Five keys on top of a robot's wrist are pressed by finger, and this part passes each press to a switch and keeps dust out of the key holes. Measured from the circuit board's face, the switches' tops stand at 2.5 mm and the cover's underside at 4.6 mm; the cover is 2 mm thick and has five holes of 11.4 mm, one in the middle and four on a 15 mm radius at 45 degrees to the axes. Screw posts leave a room of 22.4 mm radius, the board is screwed on from below, and 2,000 are wanted each year.

One soft piece can be key, spring and dust seal together, so I mould all five keys on a single silicone membrane. Separate hard caps would need springs and leave open gaps round them.

The membrane is 1.2 mm thick and lies against the cover. A rim 4.6 mm high, as much as the room between cover and board, holds it there without any screw of its own. The rim is 22.2 mm in radius and so stays inside the posts.

Each key is 10.5 mm across at its top and widens by 3 degrees a side toward the membrane, so it leaves the mould and still clears its 11.4 mm hole. It stands 1.2 mm above the cover, where a finger finds it. Below it a 3 mm nub ends 0.3 mm over the switch, so the mat does not press the switch at rest.

The part in build123d (millimetres):

```python
"""Keymat. Five keys on one membrane, each with a nub 0.3 over its switch, and a rim that the board holds against the cap"""

from math import cos, radians, sin, tan
from build123d import *

KEY_ROOM = 4.6
KEY_CIRCLE = 15


def outline(corners, plane=Plane.XY):
    """A face from corners (u, v) or (u, v, radius)."""
    with BuildSketch() as sketch:
        with BuildLine():
            Polyline(*[c[:2] for c in corners], close=True)
        make_face()
        for u, v, *radius in corners:
            if radius:
                fillet(sketch.vertices().sort_by_distance((u, v, 0))[0], radius[0])
    return plane * sketch.sketch.face()


def peg(at, way, d, length, draft=0):
    """A round body from a point along a direction; with draft it widens on its way."""
    plane = Plane(at, z_dir=way)
    return Solid.make_cone(d / 2, d / 2 + length * tan(radians(draft)), length, plane) if draft else Solid.make_cylinder(d / 2, length, plane)


def polar(r, angle, z=0):
    return (r * cos(radians(angle)), r * sin(radians(angle)), z)


def spaced(count, first=0):
    return [first + 360 * k / count for k in range(count)]


KEY_PLACES = [(0, 0), *(polar(KEY_CIRCLE, angle)[:2] for angle in spaced(4, 45))]

with BuildPart() as mat:
    revolve(outline([(0, KEY_ROOM - 1.2), (20.6, KEY_ROOM - 1.2), (20.8, 0), (22.2, 0), (22.1, KEY_ROOM), (0, KEY_ROOM)], Plane.XZ), Axis.Z)
    add([peg((*at, KEY_ROOM + 3.2), (0, 0, -1), 10.5, 3.5, 3) for at in KEY_PLACES])
    add([peg((*at, 2.8), (0, 0, 1), 3, 1, 5) for at in KEY_PLACES])

result = mat.part
```
